Each wheel axle of a small robot runs in two 6004 ball bearings (20 × 42 × 12 mm). This part sets the distance between their inner rings.

- The axle's seat is 20 mm, k6. The outboard bearing stands against a shoulder; the other is pressed on after it and needs a firm stop.
- There must be 9.0 mm between the rings. Then the circlip groove behind the second bearing stays clear.
- The outer rings have a spacer of their own, 8.9 mm long.
- The inner rings are 27 mm across at their faces. Nothing that turns may touch seals or outer rings.
- Pressing force: up to 5 kN.
- Greased, sealed space. Twenty a year.

The length does the work here, so I turn the ring from C45 and face both ends square at 9.0 mm. Against the 8.9 mm between the outer rings, this lets the inner rings meet their stop first, and the balls are never clamped sideways.

The bore is 20.1 mm. It slides over the k6 seat by hand and still sits centrally. The outside is 25 mm, 1 mm inside the edge of the 27 mm inner rings all round, so it can't rub on a seal.

All edges have 0.3 mm chamfers, so that no burr stands between the faces. What remains of each face is a ring from 20.7 to 24.4 mm. The bearing's own rounded corner can reach out to 22 mm, so the two are sure to touch only from there to 24.4 mm, on 87 mm². At the full pressing force that ring sees 5000/87 = 57 MPa, which steel takes without being set shorter.

The model, in build123d:

```python
"""Inner spacer. Stops the inboard bearing's inner ring as it is pressed on, clear of the circlip's groove."""

from build123d import *

AXLE_D = 20
BEARING_W = 12
BEARING_AT = (181, 202)
COLLAR_D = 25


def inset(points, w):
    """The corners of a polygon that is moved inward by w."""
    turn = 1 if sum(a[0] * b[1] - b[0] * a[1] for a, b in zip(points, points[1:] + points[:1])) > 0 else -1
    corners = []
    for a, b, c in zip(points[-1:] + points[:-1], points, points[1:] + points[:1]):
        m, n = (Vector(p[1] - q[1], q[0] - p[0]).normalized() * turn for p, q in ((a, b), (b, c)))
        v = Vector(b) + (m + n) * (w / (1 + m.dot(n)))
        corners.append((v.X, v.Y))
    return corners


def outline(rows, w=0):
    """A face through rows (u, v, radius), moved inward by w."""
    corners = inset([r[:2] for r in rows], w) if w else [r[:2] for r in rows]
    face = Face(Wire.make_polygon(corners))
    for corner, row in zip(corners, rows):
        if len(row) > 2 and (row[2] < 0 or row[2] > w):
            face = face.fillet_2d(abs(row[2] - w), [face.vertices().sort_by_distance((*corner, 0))[0]])
    return face if face.normal_at().Z > 0 else -face


def chamfered(rows):
    """The corners (radius, z) of a turned outline given as rows (diameter, z, chamfer)."""
    points, corners = [Vector(r[0] / 2, r[1]) for r in rows], []
    for k, (row, p) in enumerate(zip(rows, points)):
        cut = [p + (points[n % len(rows)] - p).normalized() * row[2] for n in (k - 1, k + 1)] if len(row) > 2 else [p]
        corners += [(q.X, q.Y) for q in cut]
    return corners


def turned(rows, mode=Mode.ADD):
    """Revolves rows (diameter, z, chamfer) about z."""
    revolve(Plane.XZ * outline(chamfered(rows)), Axis.Z, mode=mode)


SPACER_L = BEARING_AT[1] - BEARING_AT[0] - BEARING_W
INNER_SPACER = [(AXLE_D + 0.1, 0, 0.3), (COLLAR_D, 0, 0.3), (COLLAR_D, SPACER_L, 0.3), (AXLE_D + 0.1, SPACER_L, 0.3)]

with BuildPart() as spacer:
    turned(INNER_SPACER)

result = spacer.part
```
